Background: a small oil damper brakes a prosthetic hip, and its piston also acts as a valve by covering a port in the cylinder's wall.

Requirements:
- Cylinder bore 14 mm, in anodised aluminium; pressure up to 230 bar, mostly from above.
- The rod is 6 mm. Below its shoulder it has an M5 × 0.5 stud, cut to suit.
- The port is 2 mm wide. At heel strike its centre lies about 4.4 mm below the rod's shoulder, and it must be shut.
- In sitting, only about 8.5 mm remain between that shoulder and the cylinder's floor.
- The piston crosses the port at every step, for years, in clean oil.
- It must be tightened from its lower end, inside a narrow bore's diameter.
- 200 a year.

Any soft ring would be cut as it crosses the port, so the piston seals by its fit alone. It is turned to 13.97 mm, which leaves 0.03 mm in the 14 mm bore. Phosphor bronze runs well in oil against an anodised bore that is honed smooth; bare aluminium would soon score.

Length does two jobs. The port's lower edge is about 5.4 mm below the rod's shoulder at heel strike. A height of 8 mm covers it with some 2.3 mm of land to spare, and still clears the floor in sitting. A long land also slows the leak past the fit.

The M5 × 0.5 thread runs right through, so the piston tightens against the shoulder and needs no nut. Tightening alone wouldn't keep it there: 230 bar from above pushes it off the shoulder with 2.9 kN, again and again, and a single turn loose would use up the 0.5 mm left over the floor in sitting. So the thread is degreased and bonded with a strong, oil-proof threadlocker, which cures before the rod goes into the cylinder. The rod's gland and its seals go on first, because the piston then comes off only with heat. Two 1.5 mm holes in the lower face, 9.4 mm apart, take a pin spanner. The lower outer edge has a small chamfer; the upper one is left sharp.

The part in build123d (millimetres):

```python
"""Small piston, upward from its lower face at z = 0; the rod's shoulder meets its upper face, at z = 8."""

import math
from build123d import *

EDGE = 0.3
RUN = 0.03
SPANNER_D = 1.5
SPANNER_DEPTH = 2
SMALL_BORE = 14
PISTON_HEIGHTS = (8, 5)
SMALL_STUD = (5, 0.5, 4.3)  # thread, pitch, root; bonded with threadlocker
PISTON_SPANNER = 4.7
SMALL_PISTON, SWING_PISTON = ([(SMALL_STUD[0] / 2, 0), (6.7, 0), ((SMALL_BORE - RUN) / 2, EDGE), ((SMALL_BORE - RUN) / 2, h), (SMALL_STUD[0] / 2, h)]
                              for h in PISTON_HEIGHTS)  # each passes a port, so it seals by its fit alone
CUT = Mode.SUBTRACT


def sin(angle):
    return math.sin(math.radians(angle))


def tan(angle):
    return math.tan(math.radians(angle))


def toward(at, way):
    """A place whose z points along way."""
    return Location(Plane(origin=at, z_dir=way))


def outline(corners):
    """A face through corners (u, v) or (u, v, radius); a fourth number is the radius of an anticlockwise arc that leads there."""
    points, runs = [Vector(*c[:2]) for c in corners], []
    for k, (corner, p) in enumerate(zip(corners, points)):
        radius = corner[2] if len(corner) > 2 else 0
        back, on = (points[k - 1] - p).normalized(), (points[(k + 1) % len(points)] - p).normalized()
        half = back.get_angle(on) / 2
        runs.append([p + back * (radius / tan(half)), p + (back + on).normalized() * (radius / sin(half) - radius), p + on * (radius / tan(half))] if radius else [p])
    edges = []
    for run, following, corner in zip(runs, runs[1:] + runs[:1], corners[1:] + corners[:1]):
        chord = following[0] - run[-1]
        if len(run) == 3:
            edges.append(Edge.make_three_point_arc(*run))
        if len(corner) == 4:
            rise = corner[3] - math.sqrt(corner[3] ** 2 - chord.length ** 2 / 4)
            edges.append(Edge.make_three_point_arc(run[-1], run[-1] + chord / 2 + Vector(chord.Y, -chord.X).normalized() * rise, following[0]))
        elif chord.length > 1e-6:
            edges.append(Edge.make_line(run[-1], following[0]))
    return Face(Wire(edges))


def turned(profile, at=Location(), mode=Mode.ADD):
    """Revolves a profile about the z of a place."""
    revolve(at * (Plane.XZ * outline(profile)), Axis(at), mode=mode)


def boss(at, way, d, length, mode=Mode.ADD):
    with Locations(toward(at, way)):
        Cylinder(d / 2, length, align=(Align.CENTER, Align.CENTER, Align.MIN), mode=mode)


def hole(at, way, d, depth):
    boss(at, way, d, depth, CUT)


def spanner_holes(radius, z, d=SPANNER_D, way=-1):
    for s in (1, -1):
        hole((0, s * radius, z), (0, 0, way), d, SPANNER_DEPTH)


profile = SMALL_PISTON

with BuildPart() as piece:
    turned(profile)
    spanner_holes(PISTON_SPANNER, 0, way=1)

result = piece.part
```
